- Covers the place where a 6 mm lead leaves a motor's encoder cap at right angles, and presses its rubber grommet down. Positions count from the lead's axis on the cap's flat pad.
- Pad: 6.4 mm to the front, 12.1 mm to the back and 11.1 mm to each side.
- Grommet: a block 14.4 mm wide and 9 mm long, 6.3 mm high when free, to be pressed to 5.5 mm. A round nose of 7.8 mm on top guides the lead out.
- Two M2.5 tapped holes, 8.6 mm behind the axis and 8 mm to each side; pan heads 5 mm across and 2.1 mm high.
- Another part stands 7.2 mm in front of the axis.
- At most 12 mm above the pad.
- Splashes, dust, about 90 °C.
- 30,000 a year.

The roof's height follows from the rubber: 5.5 mm of room plus a 1.5 mm wall makes 7 mm. Behind the grommet the hood steps down to a deck at 4.2 mm, so the screw heads end at 6.3 mm, below the roof.

It is moulded in glass-filled PBT, which keeps its clamping force at 90 °C better than an unfilled plastic. The mould parts at the foot. Walls draft 1.5° both ways, and all three holes run in the same direction, so no slides are needed.

In plan it is 22 x 18 mm, which stays on the pad and 1 mm clear of the part in front. The room inside narrows between the two screws, so each screw stands in solid plastic and pulls the foot onto the pad without bending the deck. The lead's hole is 7.8 mm and fits the grommet's nose. Corners are rounded 2 mm, the roof's edge 1 mm.

The part in OpenSCAD (millimetres):

```openscad
// Encoder outlet.

$fn = 96;
eps = 0.01;

OUTLET_W = 22;
OUTLET_R = 2;
OUTLET_WALL = 1.5;
OUTLET_DRAFT = 1.5;
OUTLET_SCREW_X = 8;
OUTLET_HOLE_D = 2.8;

// signal outlet
front = 55.7;
block = 67.1;
step = 67.9;
screw = 70.5;
back = 73.7;
high = 7;
deck = 4.2;

Z_SIGNAL_LEAD = 61.9;
NOSE_D = 7.8;

length = back - front;
lean = tan(OUTLET_DRAFT);

// A round post of radius r at z = 0, with its wall leaning in and its top edge rounded.
module post(r, height, top_r, below = 0) {
    centre = r - (height - top_r) * lean - top_r / cos(OUTLET_DRAFT);
    rotate_extrude()
        polygon([
            [0, -below],
            [r + below * lean, -below],
            for (i = [0:24])
                let (a = OUTLET_DRAFT + (90 - OUTLET_DRAFT) * i / 24)
                [centre + top_r * cos(a), height - top_r + top_r * sin(a)],
            [0, height]
        ]);
}

// A prism that stands on z = 0, with its walls leaning in, from x = -half to half and y = y0 to y1.
module drafted(half, y0, y1, r, height, top_r, below = 0) {
    hull()
        for (x = [-half + r, half - r], y = [y0 + r, y1 - r])
            translate([x, y, 0])
                post(r, height, top_r, below);
}

// A (y, z) profile that runs across the whole width.
module across(points) {
    rotate([90, 0, 90])
        linear_extrude(2 * OUTLET_W, center = true)
            polygon(points);
}

module room_section() {  // narrows between the two screw bosses
    wall = OUTLET_WALL;
    outer = 0.8;
    inner = 0.8;
    half = OUTLET_W / 2 - wall;
    neck = OUTLET_SCREW_X - 2.7;
    boss = screw - front - 2.7;
    rear = length - wall;
    height = high - wall;

    drafted(half, wall, boss, outer, height, 0.4, eps);
    drafted(neck, boss - 2 * outer, rear, outer, height, 0.4, eps);

    // rounded inner corners beside the neck
    difference() {
        translate([-neck - inner, boss - inner, -eps])
            cube([2 * (neck + inner), 2 * inner, height - 0.4 + eps]);
        for (x = [-neck - inner, neck + inner])
            translate([x, boss + inner, -2 * eps])
                cylinder(h = height + 2 * eps, r1 = inner - 2 * eps * lean, r2 = inner + height * lean);
    }
}

module outlet_room() {
    wall = OUTLET_WALL;
    room_block = block - front - 0.7;
    room_step = step - front - 0.7;
    rear = length - wall;

    difference() {
        room_section();
        across([
            [room_block, high - wall], [room_step, deck - wall], [rear + 1, deck - wall],
            [rear + 1, high], [room_block, high]
        ]);
    }
}

// A hood with a low deck for its two screws. It stands on z = 0, with its front face at y = 0.
module outlet() {
    difference() {
        drafted(OUTLET_W / 2, 0, length, OUTLET_R, high, 1);
        across([
            [block - front, high], [step - front, deck], [length + 1, deck],
            [length + 1, high + 1], [block - front, high + 1]
        ]);
        outlet_room();
        for (x = [-OUTLET_SCREW_X, OUTLET_SCREW_X])
            translate([x, screw - front, -1])
                cylinder(h = high + 2, d = OUTLET_HOLE_D);
    }
}

difference() {
    outlet();
    translate([0, Z_SIGNAL_LEAD - front, -1])
        cylinder(h = high + 2, d = NOSE_D);
}
```
